The dust bin of a robot vacuum is tipped out and rinsed by hand now and then, so its top must come off. Datum: the bin's middle, heights from its rim.

- Bin: 176 × 48 outside with 6 mm corners, walls 1.8 thick.
- A rubber ring, 1.5 thick and 2.4 high, is glued to the lid and seals against the inside of the bin's walls just below the rim.
- When a station empties the bin, the suction inside can reach 25 kPa.
- The robot's top cover lies 5.3 above the rim.
- The owner should see how full the bin is, and open it with wet fingers.
- 50,000 a year.

Seeing the dust asks for a clear plastic, and suction for a strong one, so the lid is polycarbonate from a polished two-plate mould.

A flat plate 1.8 mm thick covers the bin's full outline. It spans 44.4 mm between the walls. At 25 kPa the stress is 0.75 × 0.025 × 44.4² / 1.8² = 11 MPa, which polycarbonate takes with a wide margin.

Underneath, a rib 1.3 mm thick and 3 mm deep runs all round, 3 mm in from the outer edge. Between it and the bin's wall is a gap of 1.2 mm, so the 1.5 mm rubber ring is squeezed by 0.3 mm. That friction also holds the lid on, without a catch.

To pull it off there are two ribs on top, 44 mm long and 12 mm apart, for finger and thumb. They stand 3 mm high and end 0.5 mm under the robot's cover.

The part in CadQuery (millimetres):

```python
"""Bin lid, in the robot's coordinates: the bin's middle is at x = 0, y = 39, and its rim at z = 77.5."""

import cadquery as cq

BIN_X, BIN_Y, BIN_Z, BIN_WALL = 88, (15, 63), (22, 77.5), 1.8  # 350 ml


def bin_outline(grow=0):
    return (
        cq.Sketch()
        .rect(2 * (BIN_X + grow), BIN_Y[1] - BIN_Y[0] + 2 * grow)
        .vertices()
        .fillet(6 + grow)
        .reset()
    )


top = BIN_Z[1]
middle = (BIN_Y[0] + BIN_Y[1]) / 2
rim = cq.Workplane("XY", origin=(0, middle, top))

lid = rim.placeSketch(bin_outline()).extrude(1.8)
lip = (
    rim.placeSketch(bin_outline(-BIN_WALL - 1.2)).extrude(-3)
    .cut(rim.placeSketch(bin_outline(-BIN_WALL - 2.5)).extrude(-3))
)

# to pull the lid off by
grips = (
    cq.Sketch()
    .push([(0, BIN_Y[0] + 18), (0, BIN_Y[1] - 18)])
    .rect(44, 1.6)
    .reset()
    .vertices()
    .fillet(0.7)
    .reset()
)
ribs = cq.Workplane("XY", origin=(0, 0, top + 1)).placeSketch(grips).extrude(3.8, taper=2)

result = lid.union(lip).union(ribs)
```
